A formed ABS wheel cover hangs beside a robot's body, and two of these hold its upper end. Measured from the body's outer face, the cover's inner face lies 37 mm out and parallel to it. The body is a 3 mm ABS shell with a 4.5 mm hole on each standoff's axis, and can be reached from inside. Nothing may show on the cover's painted outside, yet the cover must come off for work on the wheel, many times over. A hand may tug at it with 120 N in any direction. Eight a year are needed.

Since the cover's face must stay unbroken, one end is bonded to it and the other is screwed from inside the body. ABS suits both: it bonds to the ABS cover and turns easily from rod.

The bonded foot is 40 mm across and 4 mm thick. A sideways 120 N at the far end gives 4.4 N m, which pulls at the edge of the bond with about 0.7 MPa. The stem is 24 mm, with a 3 mm fillet where it meets the foot; the same tug bends it with some 3 MPa.

The flat tip lies on the body. ABS threads would wear with repeated removal, so a 5 mm hole, 12 mm deep, takes an M4 insert, with room for the screw's end below it. If the tip has to bear the 4.4 N m instead of the foot, it pulls at the insert with about 370 N, which I would test.

The part in build123d (millimetres):

```python
"""Short standoff. z = 0 is its tip, on the body's outer face; z points into the body, so the foot lies at z = -37."""

from build123d import *

CLEAR = {3: 3.4, 4: 4.5, 5: 5.5, 6: 6.6, 8: 9}  # ISO 273 clearance holes
INSERT_D = 5
INSERT_HOLE = 12
WALL = 3
BODY_X = 345
POD_X1 = 385
HANG = (Align.CENTER, Align.CENTER, Align.MAX)


def drill(places, d, depth):
    """Flat-bottomed holes in the part being built, from each place against its z."""
    with Locations(*places):
        Cylinder(d / 2, depth, align=HANG, mode=Mode.SUBTRACT)


def rounded(corners):
    """A polygon of corners (u, v) or (u, v, radius)."""
    with BuildSketch() as shape:
        Polygon(*[corner[:2] for corner in corners], align=None)
        for u, v, radius in (corner for corner in corners if len(corner) == 3):
            fillet(shape.vertices().sort_by_distance((u, v, 0))[0], radius)
    return shape.sketch


def turned(profile):
    """Revolves corners (radius, z) about z into the part being built."""
    revolve(Plane.XZ * rounded(profile), Axis.Z)


STANDOFF_D, STANDOFF_FOOT = 24, (40, 4)
SHORT_STANDOFF = POD_X1 - WALL - BODY_X
length = SHORT_STANDOFF
through = False

foot, thick = STANDOFF_FOOT[0] / 2, STANDOFF_FOOT[1]
with BuildPart() as standoff:
    turned([(0, -length), (foot, -length), (foot, thick - length), (STANDOFF_D / 2, thick - length, 3), (STANDOFF_D / 2, 0), (0, 0)])
    drill([Location()], *((CLEAR[5], length) if through else (INSERT_D, INSERT_HOLE)))

result = standoff.part
```
